On the outer side of a robot's travelling lift column, cables climb from a notch at the column's foot to a motor housing above, and this part must enclose them on the way; 200 are needed a year. Measured from the column's back and the lower end of its side post, the notch spans 12 to 36 mm across and 0 to 28 mm up, the bundles run upward at 18, 31 and 100 mm, up to 9 mm thick on saddles 6 mm high, and the motor housing begins 340 mm up and spans 3 to 137 mm. The bundle at 100 mm is 7.6 mm thick and carries 200 V to a motor; it crosses from the notch over a saddle 64 mm across and 36 mm up, where it rises 1 in 2. The column's flat side is 138 mm wide and goes on 18 mm below the post, it travels at up to 0.5 m/s in clean-room air, and a greasing window behind the cables must be reached twice a year.

The column's side already makes one wall, so the duct is a shallow tray laid over the cables. It is 1.5 mm sheet in 5052-H32, laser cut, folded on three sides and anodised.

The bundles on their saddles stand 15 mm high. The tray is 21.5 mm deep outside and 20 mm inside, which leaves 5 mm over them. Its folds end on the column's side and need no flanges of their own. The lower one lies 16 mm below the post, so the notch is covered completely. The upper end has no fold: it stops 1 mm under the motor housing, and the cables run straight on.

Four holes for M4 screws lie 50 and 122 mm from the column's back, between and beside the bundles, so no screw passes through a cable's way. With those four out, the whole tray comes off and the greasing window can be reached past the cables.

Each screw passes through a plain spacer, 20 mm long and 8 mm across, between tray and column; without it the screw would dent the sheet. A serrated washer under each head cuts through the anodising and earths the tray through the screw, because a damaged motor line could otherwise make it live. The bundle that crosses to 100 mm passes just above the lower screw at 50 mm: their middles are 8.05 mm apart, and half the bundle and half the spacer take 7.8 mm. The 0.25 mm left is less than a bundle tied by hand can keep, so it may chafe on the spacer. This hole, with its thread in the column, must move 5 mm down, which leaves 4.7 mm.

CAD program (FreeCAD, mm):

```python
"""Cable duct. x = 0 is the column's back, and its front lies toward -x; z = 0 is the lower end of the side post; the column's side lies on y = 220."""

import math

import FreeCAD as App
import Part
from FreeCAD import Vector

COLUMN_HALF = 220
SHEET = 1.5
HOOD_X = (-137, -3)
DUCT_D, DUCT_Z = 21.5, (-16, 339)
METRIC = {4: 4.5}  # clearance hole diameters
X, Y, Z = Vector(1, 0, 0), Vector(0, 1, 0), Vector(0, 0, 1)
SIDES = (-1, 1)

DUCT_SCREWS = [Vector(x, COLUMN_HALF + DUCT_D, z) for x in (-122, -50) for z in (20, 269)]


def fold(start, end, inward, along, leg, t=SHEET):
    """A bend with its leg, on the outer corner from start to end of a sheet that lies toward inward and stops 2 t short of it."""
    def at(u, v):
        return start + inward * u + along * v

    outer = 2 * t - 2 * t * math.sqrt(0.5)
    inner = 2 * t - t * math.sqrt(0.5)
    section = Part.Wire([
        Part.LineSegment(at(0, leg), at(0, 2 * t)).toShape(),
        Part.Arc(at(0, 2 * t), at(outer, outer), at(2 * t, 0)).toShape(),
        Part.LineSegment(at(2 * t, 0), at(2 * t, t)).toShape(),
        Part.Arc(at(2 * t, t), at(inner, inner), at(t, 2 * t)).toShape(),
        Part.LineSegment(at(t, 2 * t), at(t, leg)).toShape(),
        Part.LineSegment(at(t, leg), at(0, leg)).toShape(),
    ])
    return Part.Face(section).extrude(end - start)


x, y, low = (HOOD_X[0] + 3, HOOD_X[1]), COLUMN_HALF + DUCT_D, DUCT_Z[0] + 2 * SHEET

duct = Part.makeBox(x[1] - x[0] - 4 * SHEET, SHEET, DUCT_Z[1] - low, Vector(x[0] + 2 * SHEET, y - SHEET, low))
folds = [fold(Vector(edge, y, low + 0.5), Vector(edge, y, DUCT_Z[1]), X * -side, Y * -1, DUCT_D)
         for side, edge in zip(SIDES, x)]
folds.append(fold(Vector(x[0] + 2 * SHEET + 0.5, y, DUCT_Z[0]), Vector(x[1] - 2 * SHEET - 0.5, y, DUCT_Z[0]),
                  Z, Y * -1, DUCT_D))
duct = duct.multiFuse(folds).removeSplitter()

holes = [Part.makeCylinder(METRIC[4] / 2, DUCT_D, point, Y * -1) for point in DUCT_SCREWS]
duct = duct.cut(holes)

result = duct
Part.show(result)
```
